- Covers the battery on one side of a patrol robot and the fuses on the other. It comes off often, and no screw may show from the side.
- Datum: floor, middle of the robot; x outward, y along it, z up.
- Above: the body's steel lip, underside at z = 419.5, with 6 mm holes at x = 296, y = ±90. The body's side is flush at x = 312.5.
- Below: a frame tube, 40 wide, with M6 nuts facing down at x = 224 and 252, y = 0. Their faces are at z = 158.5.
- Tyres, steered and fully sprung, leave free what lies within y = ±66 at z = 222, widening to ±173 at z = 417.
- Battery and fuses end at x = 220.
- Spray from the wheels; 200 a year.

The door has to follow the gap between two tyres and hide its fixings, which a folded sheet does in one piece. I use 1.5 mm DC01 steel, coated like the body.

The outer face tapers from ±167 at the top to ±60 at z = 222. The lips folded along its slanted edges stand 1.5 mm outside that outline, which leaves about 4 mm to the tyres' line. Below that it slopes inward and ends in a flat foot at z = 158.5, under the frame tube. Two 6.6 holes there take screws from underneath, out of sight.

The top edge is folded in by 22 along its middle, up to 60 from each corner. This lip has two 5 mm holes at x = 296, y = ±90, for clinched pins that stand up into the body's lip. So the top needs no screws: with the foot free, the door drops until the pins clear, then comes away sideways. Lips of 12 along both slanted edges stiffen the face and turn the cut edges away from hands.

The model, in CadQuery:

```python
"""Door."""

import math
import cadquery as cq

TUBE = 40
SILL_TOP = 240
KEEL_Z = SILL_TOP - 1.5 * TUBE
RIVET_HEAD = 1.5
COVER_T = 1.5
COVER_X = 311
COVER_LIP = 22
DOOR_LIP = 12
DOOR, DOOR_FOOT, DOOR_SCREWS, DOOR_PIN = [(167, 417.5), (60, 222)], (286, 44, 210), (224, 252), (296, 90)
SIDES = (-1, 1)
BEND_R = COVER_T  # inner radius
GAP = 0.1  # free edges stand back, for the weld
LIP_SHORT = 60  # the top lip ends so far from its corners


def setback(angle):
    """Distance from the sharp edge to the start of a bend."""
    return BEND_R * math.tan(math.radians(angle) / 2)


def bend(edge, start, end, angle):
    """A bend along x of the edge plane, whose y points out of the sheet and whose z points off its edge."""
    return (
        cq.Workplane(edge)
        .workplane(offset=-setback(angle))
        .moveTo((start + end) / 2, COVER_T / 2)
        .rect(end - start, COVER_T)
        .revolve(angle, (0, -BEND_R), (1, -BEND_R))
    )


def lip(edge, start, end, width=COVER_LIP):
    """A flange turned in square from the edge, without its bend."""
    inner, outer = GAP - width, -BEND_R
    return (
        cq.Workplane(edge)
        .moveTo((start + end) / 2, (inner + outer) / 2)
        .rect(end - start, outer - inner)
        .extrude(COVER_T)
    )


def make_door():
    (top, low), (foot_x, foot_y, foot_end), foot_z = DOOR, DOOR_FOOT, KEEL_Z - TUBE / 2 - RIVET_HEAD
    side_length = math.dist(top, low)
    lean = math.atan2(top[0] - low[0], top[1] - low[1])
    chin_length = math.hypot(COVER_X - foot_x, low[1] - foot_z)
    chin_tilt = math.atan2(COVER_X - foot_x, low[1] - foot_z)
    chin_angle = math.degrees(chin_tilt)
    foot_angle = 90 - chin_angle

    # skin, between its bends
    skin_top, skin_low = top[1] - setback(90), low[1] + setback(chin_angle)
    top_y, low_y = (
        low[0] + (z - low[1]) * math.tan(lean) - setback(90) / math.cos(lean) for z in (skin_top, skin_low)
    )
    door = (
        cq.Workplane("YZ", origin=(COVER_X, 0, 0))
        .polyline([(top_y, skin_top), (-top_y, skin_top), (-low_y, skin_low), (low_y, skin_low)])
        .close()
        .extrude(COVER_T)
    )

    # top lip
    top_edge = cq.Plane(origin=(COVER_X, 0, top[1]), xDir=(0, -1, 0), normal=(0, 0, 1))
    lip_y = top[0] - LIP_SHORT
    door = door.union(bend(top_edge, -lip_y, lip_y, 90)).union(lip(top_edge, -lip_y, lip_y))

    # side lips
    side_edge = cq.Plane(
        origin=(COVER_X, *low),
        xDir=(0, math.sin(lean), math.cos(lean)),
        normal=(0, math.cos(lean), -math.sin(lean)),
    )
    bend_end = side_length - setback(90) / math.tan((math.pi / 2 - lean) / 2)
    side = bend(side_edge, GAP, bend_end, 90).union(lip(side_edge, GAP, side_length - GAP, DOOR_LIP))
    door = door.union(side).union(side.mirror("XZ"))

    # chin
    chin_plane = cq.Plane(
        origin=(COVER_X, 0, low[1]),
        xDir=(0, 1, 0),
        normal=(math.cos(chin_tilt), 0, -math.sin(chin_tilt)),
    )
    narrowing = (low[0] - foot_y) / chin_length
    chin_start, chin_end = setback(chin_angle), chin_length - setback(foot_angle)
    start_y, end_y = (low[0] - d * narrowing - GAP * math.hypot(1, narrowing) for d in (chin_start, chin_end))
    chin = (
        cq.Workplane(chin_plane)
        .polyline([(start_y, -chin_start), (-start_y, -chin_start), (-end_y, -chin_end), (end_y, -chin_end)])
        .close()
        .extrude(COVER_T)
    )
    chin_edge = cq.Plane(origin=(COVER_X, 0, low[1]), xDir=(0, 1, 0), normal=(0, 0, -1))
    door = door.union(bend(chin_edge, -low_y, low_y, chin_angle)).union(chin)

    # foot
    foot_edge = cq.Plane(
        origin=(foot_x, 0, foot_z),
        xDir=(0, 1, 0),
        normal=(-math.sin(chin_tilt), 0, -math.cos(chin_tilt)),
    )
    half_foot = foot_y - GAP
    foot_low, foot_high = foot_end + GAP, foot_x - setback(foot_angle)
    foot = (
        cq.Workplane("XY", origin=(0, 0, foot_z))
        .moveTo((foot_low + foot_high) / 2, 0)
        .rect(foot_high - foot_low, 2 * half_foot)
        .extrude(-COVER_T)
    )
    door = door.union(bend(foot_edge, -half_foot, half_foot, foot_angle)).union(foot)

    # holes for the screws and the pins
    screws = cq.Workplane("XY").pushPoints([(x, 0) for x in DOOR_SCREWS]).circle(6.6 / 2).extrude(foot_z + 1)
    pins = (
        cq.Workplane("XY", origin=(0, 0, top[1] - 1))
        .pushPoints([(DOOR_PIN[0], s * DOOR_PIN[1]) for s in SIDES])
        .circle(5 / 2)
        .extrude(6)
    )
    return door.cut(screws).cut(pins)


result = make_door()
```
